A cleaning robot rests its nose on one small swivelling wheel, and this part joins that wheel to the swivel. The wheel is 20 mm across and 13 mm wide on a 3 x 20 mm steel pin; its tread falls to 19.2 mm across at 5 mm from the middle and to 17.2 mm at the sides. A 5 mm steel stem with a head 7.5 mm across and 1.5 mm thick comes up through the part into the chassis, where a 10.6 mm recess runs from 26 mm above the floor to a thrust shoulder at 28 mm. Everything must swing freely within a 41 mm opening, among hair and grit, under 12 N; 50,000 a year.

The part turns against the chassis all its life without grease, so it is moulded in acetal, which slides well and is tough enough to grip both steel pins.

The axle sits 7 mm behind the swivel axis, so the wheel trails by itself. Its farthest edge then sweeps a radius of about 17.3 mm, which leaves 3 mm to the opening for hair to pass.

A 10 mm hub rises to the thrust shoulder and carries the load there; the plate below it is 2.5 mm thick and stays 1.9 mm clear of the chassis. The stem presses into a 4.94 mm bore, 6.4 mm long. The trailing load tips it with 12 x 7 = 84 N mm, about 20 N at each end of that grip.

Two cheeks, 3 mm thick, stand 0.4 mm clear of the wheel, and the plate 1.6 mm above it. The axle presses into 2.96 mm holes and stands only about 0.2 mm proud at each end, which gives hair little to catch on.

The part in CadQuery (millimetres):

```python
"""Caster fork. About the swivel axis."""

import math
import cadquery as cq

DRAFT = 0.6
WALL = 2.5
SIDES = (1, -1)  # right, left
CASTER_TRAIL = 7
CASTER_R = 10
CASTER_W = 13
CASTER_SOCKET = (28, 39)


def polar(angle, r, start=(0, 0)):
    return start[0] + r * math.cos(math.radians(angle)), start[1] + r * math.sin(math.radians(angle))


def belt(plane, *circles):
    """The outline that a taut band makes round circles (x, y, r), given counter-clockwise."""
    pairs = list(zip(circles, [*circles[1:], circles[0]]))
    normals = [math.degrees(math.atan2(b[1] - a[1], b[0] - a[0]) - math.acos((a[2] - b[2]) / math.dist(a[:2], b[:2]))) for a, b in pairs]
    outline = cq.Workplane(plane).moveTo(*polar(normals[-1], circles[0][2], circles[0]))
    for k, c in enumerate(circles):
        if k:
            outline = outline.lineTo(*polar(normals[k - 1], c[2], c))
        sweep = (normals[k] - normals[k - 1]) % 360
        outline = outline.threePointArc(polar(normals[k - 1] + sweep / 2, c[2], c), polar(normals[k], c[2], c))
    return outline.close()


cheek, under = CASTER_W / 2 + 0.4, 2 * CASTER_R + 1.6
top = under + 0.5
narrowing = top * math.tan(math.radians(DRAFT))

fork = (
    cq.Workplane("XY", origin=(0, 0, under))
    .center(0, -2)
    .circle(30 / 2)
    .extrude(WALL)
)
fork = fork.union(
    cq.Workplane("XY", origin=(0, 0, under + WALL))
    .circle(10 / 2)
    .extrude(CASTER_SOCKET[0] - under - WALL)
)

side_view = belt("YZ", (-CASTER_TRAIL, CASTER_R, 4.5), (7, under + 1, 0.5), (-13, under + 1, 0.5)).extrude(20, both=True)
for side in SIDES:
    # the cheeks narrow downward
    blank = (
        cq.Workplane("XZ")
        .polyline([
            (side * cheek, top),
            (side * (cheek + 3), top),
            (side * (cheek + 3 - narrowing), 0),
            (side * (cheek + narrowing), 0),
        ])
        .close()
        .extrude(20, both=True)
    )
    fork = fork.union(blank.intersect(side_view))

fork = fork.cut(
    cq.Workplane("YZ")
    .center(-CASTER_TRAIL, CASTER_R)
    .circle(2.96 / 2)
    .extrude(20, both=True)
)
fork = fork.cut(
    cq.Workplane("XY", origin=(0, 0, under))
    .circle(4.94 / 2)
    .extrude(CASTER_SOCKET[0] - under)
)

result = fork
```
